Our palletizing station stands by its own weight, but some sites will want to bolt it down so that it keeps its taught place. Each end of the welded steel base needs two points for that.

The base ends in hollow sections whose upright outer faces run from 4 to 94 mm above the floor, with edges rounded to 6 or 8 mm. The tab is welded to that face and must rest on the floor. The base stands on levelling feet that can raise a corner by up to 20 mm; the tab is then shimmed before its anchor is tightened. It takes one M12 anchor, and the installer drills the floor through it with the station in place, so the drill needs room beside the base.

When the arm brakes, each anchor sees about 200 N sideways. Allow 2 kN of lift for a knock from a pallet truck. Pallet trucks and feet pass close by. The same piece is also welded to the outer end of each station's two locator rails, which are 80 mm square and run from 8 to 88 mm above the floor. It stands them on the floor, and its hole stays empty there. With the four on the base, that makes 2,400 tabs a year.

An angle is the obvious form. Cut from 10 mm S235 by laser and bent once, it is a single piece that welds straight to the base.

The upright leg is 88 mm high. It ends about where the section's upper edge starts to round, which leaves a groove for the weld. The foot reaches 90 mm out and is 80 mm wide. Its 14 mm hole sits 68 mm from the base's face, clear of the 12 mm inside bend and with room for the drill.

Two kilonewtons of lift at the anchor act on a 63 mm lever to the middle of the upright leg. That is 126 N m over 1,333 mm³, or 95 MPa, against a yield of 235. The outer corners are rounded to 8 mm for passing feet, and the piece is tumbled before it is welded and coated.

CAD program (build123d, mm):

```python
"""Floor tab."""

import math
from typing import NamedTuple
from build123d import *

TAB_W = 80
TAB_T = 10
TAB_L = 90
TAB_H = 88
TAB_BEND = 12
ANCHOR_D = 14
PITCH = {2.5: 0.45, 3: 0.5, 4: 0.7, 5: 0.8, 6: 1, 8: 1.25, 10: 1.5, 12: 1.75, 16: 2, 20: 2.5}
DOWN = (Align.CENTER, Align.CENTER, Align.MAX)


class Holes(NamedTuple):
    """Like holes that go down from a plane. kind: drill, tap or ream. sink: a countersink's diameter. fine: a fine thread's pitch."""
    plane: Plane
    points: list
    d: float
    depth: float
    kind: str = "drill"
    blind: bool = False
    sink: float = 0
    fine: float = 0

    pitch = property(lambda h: h.fine or PITCH[h.d])


def places(holes, lift=0):
    """Where screws sit in these holes, lift above their plane."""
    return [holes.plane.location * Pos(x, y, lift) for x, y in holes.points]


def drill(patterns):
    """Cuts the holes from the part being built. A blind thread has three pitches of core hole under it."""
    for holes in patterns:
        with Locations(*places(holes)):
            Cylinder(holes.d / 2, holes.depth, align=DOWN, mode=Mode.SUBTRACT)
            if holes.kind == "tap" and holes.blind:
                Cylinder((holes.d - holes.pitch) / 2, holes.depth + 3 * holes.pitch, align=DOWN, mode=Mode.SUBTRACT)
            if holes.sink:
                Cone(holes.d / 2, holes.sink / 2, (holes.sink - holes.d) / 2, align=DOWN, mode=Mode.SUBTRACT)


def strip(points, t, radius):
    """The section of a bent sheet, from the corners of its middle line; a third number is that bend's inside radius."""
    corners_, sides = [Vector(*p[:2]) for p in points], []
    ways = [(b - a).normalized() for a, b in zip(corners_, corners_[1:])]
    for side in (t / 2, -t / 2):
        left = [Vector(-w.Y, w.X) * side for w in ways]
        here, edges = corners_[0] + left[0], []
        for k in range(1, len(points) - 1):
            angle, r = math.radians(ways[k - 1].get_angle(ways[k])), (points[k][2] if points[k][2:] else radius) + t / 2
            start, end = (corners_[k] + w * (s * r * math.tan(angle / 2)) + n for w, s, n in ((ways[k - 1], -1, left[k - 1]), (ways[k], 1, left[k])))
            edges += [Edge.make_line(here, start)] if (start - here).length > 0.001 else []
            edges.append(Edge.make_tangent_arc(start, ways[k - 1], end))
            here = end
        sides.append([*edges, Edge.make_line(here, corners_[-1] + left[-1])])
    ends = [Edge.make_line(sides[0][0] @ 0, sides[1][0] @ 0), Edge.make_line(sides[0][-1] @ 1, sides[1][-1] @ 1)]
    return Face(Wire(sides[0] + ends + sides[1]))


def fold(points, t, radius, z0, z1, plane=Plane.XY):
    extrude(plane.offset(z0) * strip(points, t, radius), z1 - z0, dir=plane.z_dir)


def pierce(points, d, z0, z1, plane=Plane.XY):
    drill([Holes(plane.offset(z1), points, d, z1 - z0)])


SIDE = Plane((0, 0, 0), (1, 0, 0), (0, -1, 0))  # points are (x, z); heights run along -y

with BuildPart() as part:
    fold([(TAB_T / 2, TAB_H), (TAB_T / 2, TAB_T / 2), (TAB_L, TAB_T / 2)], TAB_T, TAB_BEND, -TAB_W / 2, TAB_W / 2, SIDE)
    fillet(part.edges().filter_by(Axis.Z).group_by(Axis.X)[-1], 8)
    pierce([(TAB_L - 22, 0)], ANCHOR_D, 0, TAB_T)

result = part.part
```
